- Carries the glass code disc of an optical encoder on the end of a motor shaft.
- Datum: the shaft's end face; plus is outward.
- Shaft: steel, 8.02 mm, from -4 to 0 mm, with a 12 mm shoulder at -4 mm and a central M3 thread.
- Disc: 42 mm outside, 12 mm bore, 1 mm thick, underside at -0.5 mm. It is shifted under a microscope until it runs true within 0.005 mm, then glued.
- A magnet ring, 22 by 12 by 1 mm, lies on the disc.
- Circuit board at 3 mm, with an 8 mm hole on the axis.
- Up to 3000 rpm and about 100 °C.
- 12,000 a year.

The disc can only run as true as its seat, so bore, seat and pilot are turned in one chucking. 6061-T6 cuts cleanly and adds little inertia.

The bore is 8 mm, 0.02 mm under the shaft. Aluminium grows more than steel, but at 100 °C about 0.012 mm of grip remains. A 2 mm floor lies on the shaft's end, and one M3 screw through it clamps the hub. The other end stops 0.4 mm short of the shaft's shoulder, so the hub can seat in one place only.

The disc rests on a face 20 mm across. The pilot inside it is 11.8 mm, which lets the disc move 0.1 mm each way while it is centred. The pilot is 2.5 mm high, so it also places the magnet ring, and it ends 1 mm below the board. The screw's head stands in the board's hole.

The part in CadQuery (millimetres):

```python
"""Encoder hub. The brief's datum, the shaft's end face, lies at z = 141 here (tail_z); +z points outward."""

import cadquery as cq

clear_m3 = 3.4
encoder_seat_d = 8
encoder_seat_z = 137
tail_z = 141
disc_bore = 12
disc_z = 140.5
encoder_hub_d = 20
encoder_hub_end = 143
centring_room = 0.2

disc_pilot_r, encoder_hub_z = (disc_bore - centring_room) / 2, encoder_seat_z + 0.4  # the hub is tight on the stub, and is clamped on its end, clear of its shoulder
encoder_hub_rear = [(disc_pilot_r - 0.3, encoder_hub_end), (disc_pilot_r, encoder_hub_end - 0.3), (disc_pilot_r, disc_z), (encoder_hub_d / 2, disc_z)]
encoder_hub_bore = [(encoder_seat_d / 2 + 0.3, encoder_hub_z), (encoder_seat_d / 2, encoder_hub_z + 0.3), (encoder_seat_d / 2, tail_z), (clear_m3 / 2, tail_z)]

hub = (
    cq.Workplane("XZ")
    .polyline([(clear_m3 / 2, encoder_hub_end), *encoder_hub_rear, (encoder_hub_d / 2, encoder_hub_z), *encoder_hub_bore])
    .close()
    .revolve(360, (0, 0, 0), (0, 1, 0))
)

result = hub
```
